Design the floor of a survey drone's frame, 120 a year, which forms a 28 mm deep box with a second plate above; positions are in mm from its centre, x to the right and y to the tail. M4 screws pass at the arm hinges (±82.5,±117.7), (±65.8,±137.6), (±97.8,±130.5), (±81.1,±150.4), front legs (±64.5,-93.5/-104) and payload dampers (±42,-53), (±20,16), and M3 screws at the rails (±102,±34/±102), posts (±88,-58/20/88), (0,-52/150), (±20,-138), (±82,72), (±32,-30), power board (±15,57), (±71,79), (±50,107), autopilot (±24,-40/6), receiver (-15,-109), (15,-75) and camera (±6,-139). Each arm hinge loads it with 1.1 kN in its plane, the payload hangs on its dampers with 60 N, a payload lead comes through at (0,35) and the rear arms' leads at (±36,141) and (±25,127), the shell leaves 215 x 318 mm inside, and the shop has no carbon laminate.

The greatest loads lie in the plate's own plane, so a thin flat sheet does the job. I rout it from 2 mm phenolic laminate, which needs no tooling and is light. Four M4 screws share each hinge's 1.1 kN: 275 N on 4 x 2 mm is 34 MPa of bearing pressure. The payload bends the sheet: half of its 60 N, on the rear dampers 68 mm behind the post at (0,-52), makes 30 x 68 = 2,040 Nmm. If 100 mm of the width takes that, it is 2,040 / (100 x 2² / 6) = 31 MPa, and the laminate stands about 100.

The outline is 210 x 312 mm with its corners cut off square to the arms. M4 screws get 4.5 mm holes and M3 screws 3.4 mm, so that hinges, rails and posts can settle before they are tightened.

Seven windows with 7 mm corners lie between the screw positions. They take out about 12,000 mm², or 33 g, and the small one at (0,35) passes the payload lead, the two at the tail the rear arms' leads.

The rail screws have just 1.3 mm of laminate to the edge, but carry little. The weak spot is at the outer hinge screws, where 1.65 mm is left. If the screws bear outward there, 275 / (2 x 1.65 x 2) = 42 MPa of shear. Clamping friction helps, but I want a proof load on it.

The part in CadQuery (millimetres):

```python
"""Lower plate."""

import math
import cadquery as cq

CORNERS = {"front left": (-1, -1), "front right": (1, -1), "rear left": (-1, 1), "rear right": (1, 1)}
MOTOR_XY = 1150 / 2 / math.sqrt(2)
ARM_SWEEP = 40  # from the x axis
HINGE_TO_MOTOR = 365
PLATE_T = 2
ROOT_HOLES = [(x, y) for x in (-69, -49) for y in (-13, 13)]
FRAME_PLAN = [(69, -146), (81.5, -156), (105, -128), (105, 128), (81.5, 156)]
RAIL_X = 102
RAIL_HOLES = (-102, -34, 34, 102)
TRAY_POSTS = [*[(x, y) for x in (-88, 88) for y in (-58, 20, 88)], (0, -52), (0, 150)]
NOSE_POSTS = [(-20, -138), (20, -138)]
BELLY_POSTS = [(-82, 72), (82, 72)]
FRONT_SEAT = (63, 98)
BRACKET_HOLES = [(1.5, -4.5), (1.5, 6)]  # outward in x and y
POWER_AT = (0, 82)
POWER_HOLES = [(s * x, y) for s in (-1, 1) for x, y in ((15, -25), (71, -3), (50, 25))]
FLIGHT_AT = (0, -17)
FLIGHT_HOLES = [(x, y) for x in (-24, 24) for y in (-23, 23)]
RECEIVER_Y, CAMERA_Y = -92, -139
UNIT_SCREWS = {"receiver": [(-15, RECEIVER_Y - 17), (15, RECEIVER_Y + 17)], "camera": [(-6, CAMERA_Y), (6, CAMERA_Y)]}
V_FRAME_Y, HANGER_Y = -53, 16
ISOLATORS = [(-42, V_FRAME_Y), (42, V_FRAME_Y), (-20, HANGER_Y), (20, HANGER_Y)]
CAPTIVE_PINS = [(-32, -30), (32, -30)]
PAYLOAD_LEAD_Y = 35
CLEAR = {3: 3.4, 4: 4.5}


def about(middle, half):
    return middle - half, middle + half


def spot(frame, *point):
    return (frame * cq.Location(point)).toTuple()[0]


def arm_frame(sx, sy):
    """On the arm's axis at the motor: x outward, z up."""
    heading = sy * (90 - sx * (90 - ARM_SWEEP))
    return cq.Location((sx * MOTOR_XY, sy * MOTOR_XY, 0), (0, 0, 1), heading)


def bracket_holes(sx, sy):
    return [(sx * (FRONT_SEAT[0] + x), sy * (FRONT_SEAT[1] + y)) for x, y in BRACKET_HOLES]


ROOTS = [arm_frame(sx, sy) * cq.Location((-HINGE_TO_MOTOR, 0, 0)) for sx, sy in CORNERS.values()]
ROOT_SCREWS = [spot(root, x, y, 0)[:2] for root in ROOTS for x, y in ROOT_HOLES]
RAIL_SCREWS = [(x, y) for x in (-RAIL_X, RAIL_X) for y in RAIL_HOLES]
POWER_POSTS, FLIGHT_POSTS = ([(at[0] + x, at[1] + y) for x, y in holes] for at, holes in ((POWER_AT, POWER_HOLES), (FLIGHT_AT, FLIGHT_HOLES)))
BOARD_POSTS = POWER_POSTS + FLIGHT_POSTS

plate = (
    cq.Workplane("XY")
    .polyline(FRAME_PLAN + [(-x, y) for x, y in FRAME_PLAN[::-1]])
    .close()
    .extrude(PLATE_T)
)
plate = plate.edges("|Z").filter(lambda e: abs(e.Center().x) > 80).fillet(4)
plate = plate.edges("|Z").filter(lambda e: abs(e.Center().x) < 70).fillet(6)

windows = [((-56, 56), (63, 101)), ((-54, -9), (116, 148)), ((9, 54), (116, 148)), ((-9, 9), about(PAYLOAD_LEAD_Y, 8)),
           ((-78, -34), (0, 44)), ((34, 78), (0, 44)), ((-15, 15), (-36, 2))]
for xs, ys in windows:
    window = (
        cq.Workplane("XY")
        .box(xs[1] - xs[0], ys[1] - ys[0], PLATE_T, centered=False)
        .edges("|Z")
        .fillet(7)
        .translate((xs[0], ys[0], 0))
    )
    plate = plate.cut(window)

plate = (
    plate.faces(">Z")
    .workplane(origin=(0, 0, PLATE_T))
    .pushPoints([*ROOT_SCREWS, *ISOLATORS, *bracket_holes(-1, -1), *bracket_holes(1, -1)])
    .hole(CLEAR[4])
)
plate = (
    plate.faces(">Z")
    .workplane(origin=(0, 0, PLATE_T))
    .pushPoints(RAIL_SCREWS + TRAY_POSTS + NOSE_POSTS + BELLY_POSTS + BOARD_POSTS + CAPTIVE_PINS
                + UNIT_SCREWS["receiver"] + UNIT_SCREWS["camera"])
    .hole(CLEAR[3])
)

result = plate
```
